A fault's arc in an SF6 breaker raises its own blast in a room inside the moving cylinder, and a floor must part this room from the piston's room below, yet let the piston's gas rise through a ring valve. Measured up from a shoulder on the central rod, which is 28 mm thick below it and 24 mm above, a 47 mm valve guide stands on the floor at 10 mm, with a flat ring valve of 47.4 to 70.6 mm diameter round it, and the cylinder's partition with twelve 8 mm ports follows at 54 mm. The cylinder, of 88 mm bore, moves with the rod; 900 floors are needed a year, each clamped on the shoulder with 12 kN and loaded from above by an estimated 5 bar.

The floor travels with the contacts, so weight counts. In 6061-T6 aluminium it weighs about 130 g, and steel would nearly triple that. It is a plain disc, so I turn it and drill the ports.

At 87.9 mm it has only 0.05 mm of play all round in the cylinder. As both move together, it needs no running clearance, and the gap leaks through π x 88 x 0.05 = 14 mm², against 763 mm² of ports.

Those ports are twelve 9 mm holes on a 59 mm circle. They offer more than the partition's 12 x 50.3 = 603 mm², and the ring valve laps them by 1.3 mm inside and outside.

The narrow shoulder decides the material's strength. Clamping and gas press with 12 + 0.5 x 5.63 = 14.8 kN on 157 mm², or 94 MPa, well below this alloy's yield. The 10 mm thickness brings the seat to its height.

CAD program (CadQuery, mm):

```python
"""Heating floor. The check valve's seat, on the blast rod's shoulder; z = 0 is its top."""

import cadquery as cq

EDGE = 0.5  # chamfer on machined edges
PUFFER_BORE = 88
HEATING_FLOOR_T = 10
ROD_THREAD = 24
REFILL_PORT_D = 9
REFILL_PORTS = 12
REFILL_CIRCLE_D = 59

floor = (
    cq.Workplane("XY")
    .circle((PUFFER_BORE - 0.1) / 2)
    .extrude(-HEATING_FLOOR_T)
    .faces("|Z")
    .edges()
    .chamfer(EDGE)
    .faces(">Z")
    .workplane(origin=(0, 0, 0))
    .hole(ROD_THREAD + 0.1)
    .faces(">Z")
    .workplane(origin=(0, 0, 0))
    .polarArray(REFILL_CIRCLE_D / 2, 0, 360, REFILL_PORTS)
    .hole(REFILL_PORT_D)
)

result = floor
```
